A motor's two metal end plates are pulled together by four M3 screws through a moulded resin body. Resin creeps and conducts heat badly, so each screw needs a part round it that does the work.

- The end plates' faces are 46 mm apart.
- The screw runs parallel to the motor's axis, 30 mm from it, with about 2 kN of pull.
- The iron core has an outside radius of 27 mm and lies from 8 to 36 mm behind the front plate. The part should draw heat from it, about 11 W each, to the front plate.
- The body's outside is 35 mm from the axis on this line; some resin must remain over the part.
- It also carries the safety earth between the plates.
- Resin is moulded round it.
- Quantity: 200,000 a year.

Heat, earth current and screw force all run lengthwise, so one constant section serves, and 6063-T6 extrudes well and conducts about 200 W/m K. The hollow section is extruded, sawn and faced to 46 mm together with the resin body, so both plates land on bare metal.

The foot is hollowed to radius 27 and lies directly on the core. The outer side is a half round, 5.6 mm wide, about the screw. It reaches 32.8 mm from the motor's axis and leaves about 2 mm of resin beyond it on that line. The 3.2 mm bore clears the M3 screw and leaves walls of 1.2 mm.

The metal section is about 21 mm². A pull of 2 kN presses it to 95 MPa, which this alloy bears. Over the 8 mm between core and plate, 11 W drops about 21 K.

The part in build123d (millimetres):

```python
"""Tie sleeve. Z lies on the motor's axis, from 0 at the rear plate to 46 at the front plate; BODY_FRONT and BODY_REAR only give the length."""

from build123d import *

BODY_FRONT = -9
BODY_REAR = -55
TIE_R = 30
TIE_SLEEVE_W, TIE_SLEEVE_BORE = 5.6, 3.2  # aluminium, moulded in on the core: takes the screw's pull, and carries heat and earth
CORE_R = 27


def tie_sleeve_section():
    """Round toward the outside; its hollow foot lies on the core."""
    with BuildSketch() as section:
        SlotCenterPoint((CORE_R, 0), (TIE_R, 0), TIE_SLEEVE_W)
        Circle(CORE_R, mode=Mode.SUBTRACT)
    return section.sketch


with BuildPart() as sleeve:
    extrude(tie_sleeve_section(), BODY_FRONT - BODY_REAR)
    with Locations((TIE_R, 0)):
        Hole(TIE_SLEEVE_BORE / 2)

result = sleeve.part
```
